The first gear of a flyer's steering drive sits on the motor's shaft. Heights are from the motor's front face, along the shaft.

- Shaft: 0.7 mm, knurled, ending at 3.1 mm. The gear must stay on without glue.
- It drives a nylon wheel of 44 teeth, module 0.2, 20° pressure angle, profile shift −0.3. The wheel lies between 2.2 and 3.1 mm, with its axis 5.3 mm away.
- A moving lever passes round the shaft between 1.1 and 2.0 mm. Its window leaves a width of 3.4 mm.
- A fixed bracket begins at 3.2 mm.
- Motor: 0.052 mN m at stall, 54,000 rpm without load, both directions.
- The wheel is fitted after this gear and must find its teeth by itself.
- 20,000 pieces a year.

A distance of 5.3 mm at module 0.2 makes 53 teeth in all, so this gear has 9. The force on a tooth is only 0.052 / 0.9 = 0.06 N. Strength isn't the problem; the wall over the shaft is.

A profile shift of +0.3 matches the wheel's −0.3 and moves the root outward. With a bore of 0.68 mm, 0.37 mm of wall remains under the teeth; unshifted it would be 0.31. The tips are cut back a little to keep a land on them.

PA6 is moulded here at little cost, and stretches over the knurl without cracking. The teeth are 1.5 mm long. A plain collar of 2.4 mm diameter and 0.5 length makes the bore 2 mm long, and passes the lever's window by 0.5 mm on each side. The free end of the teeth is bevelled for the wheel, and the bore has a lead-in for the shaft.

CAD program (build123d, mm):

```python
"""Steering pinion. z = 0 is its free end, 3.1 mm from the motor's front face, and z runs toward the motor."""

from math import acos, cos, degrees, radians, sin, tan
from build123d import *

PRESS = 0.02                       # press fits over a knurl or beside crush ribs, on the diameter
LEAD_IN = 0.25                     # at the mouths of bores and on the ends of pinions
MODULE, SHIFT, BACKLASH = 0.2, 0.3, 0.12         # backlash in modules, off each wheel
SUN_TEETH = 9
FACE = 1.3
PINION_L, COLLAR_L = FACE + 0.2, 0.5
SERVO_SHAFT = 0.7
START = (Align.CENTER, Align.CENTER, Align.MIN)
UP = (0, 0, 1)
DOWN = (0, 0, -1)


def polar(r, angle):
    return r * cos(radians(angle)), r * sin(radians(angle))


def level(z):
    return Plane.XY.offset(z)


def gear(module, teeth, shift=0, backlash=BACKLASH, tip=1, root=1.25, only=None):
    """Involute teeth, the first on +x. With only, a sector of those teeth."""
    pressure = radians(20)
    pitch_r = module * teeth / 2
    base_r, tip_r, root_r = pitch_r * cos(pressure), pitch_r + module * (tip + shift), pitch_r - module * (root - shift)

    def half(r):
        roll = acos(min(1, base_r / r))
        return 90 / teeth + degrees((2 * shift * tan(pressure) - backlash) / teeth + tan(pressure) - pressure - tan(roll) + roll)

    low_r = max(base_r, root_r)
    flank = [low_r, (2 * low_r + tip_r) / 3, tip_r]
    edges, ends = [], []
    for k in only or range(teeth):
        rising, falling = ([polar(r, 360 * k / teeth + side * half(r)) for r in flank] for side in (-1, 1))
        ends.append([polar(root_r, 360 * k / teeth + side * half(low_r)) for side in (-1, 1)])
        edges += [Edge.make_three_point_arc(*rising), Edge.make_line(rising[2], falling[2]), Edge.make_three_point_arc(*falling)]
        if root_r < low_r:
            edges += [Edge.make_line(ends[-1][0], rising[0]), Edge.make_line(falling[0], ends[-1][1])]
    ends += [[(0, 0), (0, 0)]] if only else []
    edges += [Edge.make_line(a[1], b[0]) for a, b in zip(ends, ends[1:] + ends[:1])]
    outline = Face(Wire.combine(edges)[0])
    return outline if outline.normal_at().Z > 0 else -outline


def sun(module):
    """Its tips are cut back, to keep a land."""
    return gear(module, SUN_TEETH, SHIFT, tip=0.9)


def funnel(at, way, d, lead=LEAD_IN):
    """The lead-in of a bore that starts there and runs that way."""
    return Solid.make_cone(d / 2 + lead, d / 2 - 0.01, lead + 0.01, Plane(at, z_dir=way))


def tip_relief(module, at, way):
    """What comes off the leading end of a pinion, so that it finds its mesh."""
    tip, plane = module * (SUN_TEETH / 2 + 0.9 + SHIFT), Plane(at, z_dir=way)
    return Solid.make_cylinder(tip + 1, LEAD_IN, plane) - Solid.make_cone(tip - LEAD_IN + 0.02, tip + 0.02, LEAD_IN, plane)


def collar_d(module):
    return module * (SUN_TEETH + 3)


module = MODULE
shaft = SERVO_SHAFT

teeth = sun(module)
with BuildPart() as wheel:
    extrude(teeth, amount=PINION_L)
    with Locations(level(PINION_L)):
        Cylinder(collar_d(module) / 2, COLLAR_L, align=START)
    Cylinder((shaft - PRESS) / 2, PINION_L + COLLAR_L, align=START, mode=Mode.SUBTRACT)
    add([tip_relief(module, (0, 0, 0), UP), funnel((0, 0, PINION_L + COLLAR_L), DOWN, shaft - PRESS, 0.15)], mode=Mode.SUBTRACT)

result = wheel.part
```
